Needed: 3,000 a year of the axle on which a film feeder's pinch roller turns one way only. The roller holds a drawn-cup one-way clutch, 6 mm bore and 6 long, whose needles run and lock directly on this part. The axle is fixed in a lever 1.5 mm thick with an 8 mm hole. From the lever's back face, the clutch lies between 3.1 and 9.1 mm. The roller lies between the lever's front and a 0.8 mm washer at 10.3 mm, which an M2.5 x 5 screw holds. A casting passes 0.2 mm behind the lever. The roller is pressed sideways with 12 N, and the clutch passes about 42 N mm to the axle when it locks.

The needles make this part the clutch's inner race, so it must be hard, round and exactly 6 mm. I turn it from 16MnCr5, case-harden it to about 60 HRC and grind the 6 mm length. Before that I fill the tapped hole with stop-off paste, because carbon would make so fine a thread hard and brittle right through. The core then stays tough round the thread.

The foot is 8.04 across for a press fit in the lever and knurled, because the locking torque would otherwise rest on friction over only 1.5 mm of sheet. It is flush behind, where the casting passes, and 2 long, so it rises 0.5 past the lever's front and still ends 1.1 short of the clutch.

The race goes on for 8.3 to the washer's level at 10.3, with a 0.3 chamfer to lead the needles on. The washer is tightened against this end and the roller keeps its play. An M2.5 thread 5 deep takes the screw.

The part in OpenSCAD (millimetres):

```openscad
// Pinch stud.

$fn = 96;

T = 1.5;  // levers and links
PLAY = 0.2;
TIGHT = 0.04;
PITCH = 0.45;  // M2.5
FAR = 3;
LINK_Z = FAR;
LEVER_Z = LINK_Z + T + PLAY;
PAWL_Z = LEVER_Z + T + PLAY;
CLUTCH_BORE = 6;
ROLLER_L = 8;
FOOT_D = 8;
FOOT_L = 2;
ROLLER_Z = PAWL_Z + FOOT_L + PLAY / 2;
WASHER_Z = ROLLER_Z + ROLLER_L + PLAY;

eps = 0.01;

// A round piece from z = 0 upward, with a chamfered top edge.
module head(d, height, edge = 0.3) {
    rotate_extrude()
        polygon([
            [0, 0],
            [d / 2, 0],
            [d / 2, height - edge],
            [d / 2 - edge, height],
            [0, height]
        ]);
}

// A hole down from z = 0; depth includes the counterbore.
module counterbore_hole(r, bore_r, bore_depth, depth) {
    translate([0, 0, -depth])
        cylinder(r = r, h = depth);
    translate([0, 0, -bore_depth])
        cylinder(r = bore_r, h = bore_depth + eps);
}

module stud() {
    height = WASHER_Z - PAWL_Z;
    difference() {
        union() {
            cylinder(d = FOOT_D + TIGHT, h = FOOT_L);  // the foot is knurled
            head(CLUTCH_BORE, height);
        }
        translate([0, 0, height])
            counterbore_hole((2.5 - PITCH) / 2, 1.25, 5, 6.5);
    }
}

stud();
```
